A depth camera looks out through the front cover of a driverless truck. Hold it steady.

Datum: middle plane x 0, front datum y 0 counted backward, floor z 0. The only solid place nearby is the front edge of a steel plate, at y 50 and z 372 to 387, with two M6 threads at x ±18, z 379.5. The camera's axis is at z 548. Its back lies at y 46 and has two M4 threads at x ±19; its lead leaves from the middle of the back. It weighs 140 g.

On its way down from the tiller, a bundle of cables needs one clip, with an M4 screw at x 13, z 450, on the rear side.

Stay within x ±35 and below z 600. The drive motor turns at up to 50 revolutions a second, and the picture mustn't shake with it. 300 a year.

The camera's back and the plate's edge are 4 mm apart, so a flat 4 mm plate joins them without a bend. I cut it by laser from S235, 60 mm wide and 210 high, and tap it for the clip.

It stands free for 161 mm above its seat, so stiffness decides. The plain plate's second moment is 60 × 4³/12 = 320 mm⁴, and 3EI/L³ gives 48 N/mm. With the camera, a quarter of the free 161 mm's mass and all of the 30 mm above the camera's axis, about 0.27 kg, it alone would ring near 67 Hz. A 3 mm plate would fall to about 46 Hz and shake with the motor.

Even 67 Hz is too close to the motor's 50: at full speed the camera would swing 1/(1 − (50/67)²) = 2.3 times as far as its seat. So two ribs of 15 × 4 mm, cut from the same sheet, stand on edge on the plate's back at x ±28, from z 390 to 570, and end 3 mm above the steel plate. They raise the second moment to about 9800 mm⁴, which gives 1560 N/mm over the 158 mm from their lower ends to the camera's axis. The flat strip of 10.5 mm left between screws and ribs is softer: it lies 163 mm below the camera's axis on average, and EI/(10.5 × 163²) gives 240 N/mm. Both in series give about 200 N/mm. Plate and ribs swing almost stiffly about this strip and count, with the camera, as 0.4 kg. The bracket then rings near 110 Hz, and the 2.3 falls to 1/(1 − (50/110)²) = 1.3.

I weld the ribs along their inner sides with short 3 mm fillets, which keep the plate flat. Beside the camera's screws I leave the weld out, as their heads are only 3.5 mm from the ribs.

Two 6.6 mm holes take the M6 screws and two 4.5 mm holes the camera's, which go in from behind. A 16 mm hole on the camera's axis passes the lead. The M4 thread for the clip is in the plate itself, so no loose nut is needed behind the cover.

The model, in FreeCAD:

```python
"""Camera bracket, drawn flat: x as on the truck, y up from the floor, z forward from the steel plate's front edge."""

import FreeCAD as App
import Part
from FreeCAD import Vector

SIDES = (1, -1)  # right, left
CLEAR = {3: 3.4, 4: 4.5, 5: 5.5, 6: 6.6, 8: 9, 10: 11, 12: 13.5, 16: 17.5}
SKIRT_T = 4
CAMERA_Z = 548
MAIN_Z = 372
MAIN_T = 15
CLIP = (10, 1.2, 13, 4)
TILLER_CLIP_Z = 450
CAMERA_RIB = (4, 15)  # thickness, depth
CAMERA_RIB_X = 28
CAMERA_RIB_Z = (390, 570)  # begins just above the steel plate


def window(u0, v0, u1, v1, radius):
    box = Part.makeBox(u1 - u0, v1 - v0, SKIRT_T, Vector(u0, v0, 0))
    corners = [e for e in box.Edges if e.BoundBox.ZLength > SKIRT_T / 2]
    return box.makeFillet(radius, corners)


def holes(d, *points):
    return [Part.makeCylinder(d / 2, SKIRT_T + 2, Vector(x, y, -1)) for x, y in points]


def both(point):
    return [(s * point[0], *point[1:]) for s in SIDES]


bracket = window(-30, MAIN_Z - 4, 30, CAMERA_Z + 30, 6)
bracket = bracket.cut(
    holes(CLEAR[6], *both((18, MAIN_Z + MAIN_T / 2)))
    + holes(CLEAR[4], *both((19, CAMERA_Z)))
    + holes(16, (0, CAMERA_Z))
    + holes(4, (CLIP[2], TILLER_CLIP_Z))
)

# ribs, welded on edge to the back
ribs = [
    Part.makeBox(
        CAMERA_RIB[0],
        CAMERA_RIB_Z[1] - CAMERA_RIB_Z[0],
        CAMERA_RIB[1],
        Vector(x - CAMERA_RIB[0] / 2, y, -CAMERA_RIB[1]),
    )
    for x, y in both((CAMERA_RIB_X, CAMERA_RIB_Z[0]))
]

result = bracket.multiFuse(ribs).removeSplitter()
Part.show(result)
```
